At the nose of a 24,000 rpm spindle, two angular contact bearings with a 15 mm bore sit against a shoulder, and this part clamps their inner rings, which are 20.6 mm outside. The shaft carries an M15 x 0.75 thread from 1.5 to 8.5 mm in front of the bearings' face. A fixed cover with a bore of 20.4 surrounds the part up to 5 mm from that face, and must be closed to dust without rubbing. The part has to be tightened and removed from the front with the cover in place, and a plunging cutter pushes the shaft inward with 100 N. The need is 800 a year.

One turned ring can be both nut and dust collar. Its outside of 20 leaves 0.2 mm all round in the cover, a narrow gap that doesn't rub, and it stays within the bearings' inner rings, so it can't touch their seals.

It is 9 long: 5 inside the cover and 4 in front. Two flats, 18 across and 3.5 long, are cut at the outer end, so they begin 0.5 in front of the cover and a thin spanner reaches them. The flats are opposite each other, which keeps the ring balanced.

Seven millimetres of thread engage, about nine turns, which is ample for the clamping force and the plunge's 100 N, which the nut passes to the inner rings. Nothing on a plain ring keeps it from working loose as the spindle starts and brakes, and the bearings would then lose their preload. So its thread is set with medium thread lock, which a spanner still breaks, and cleaned and set anew at each bearing change. I take 42CrMo4 so that the fine thread and the narrow flats survive repeated bearing changes.

The model, in FreeCAD:

```python
"""Spindle lock nut. It is also the dust collar that runs in the cover's bore."""

import FreeCAD as App
import Part
from FreeCAD import Vector

NOSE_BORE = 15
NOSE_BEARING_Z = 2
COLLAR_D = 20
LOCK_Z = -7
LOCK_FLATS = 18
LOCK_FLATS_L = 3.5
SIDES = (-1, 1)


def tube(outside, inside, length):
    piece = Part.makeCylinder(outside / 2, length)
    return piece.cut(Part.makeCylinder(inside / 2, length))


d = COLLAR_D
m = NOSE_BORE
length = NOSE_BEARING_Z - LOCK_Z
flats = LOCK_FLATS
flats_l = LOCK_FLATS_L

nut = tube(d, m, length)  # its thread, M15 x 0.75, is set with medium thread lock
for s in SIDES:  # for the spanner
    corner = Vector(s * (flats + d) / 2 - d / 2, -d / 2, length - flats_l)
    nut = nut.cut(Part.makeBox(d, d, flats_l, corner))

result = nut.removeSplitter()
Part.show(result)
```
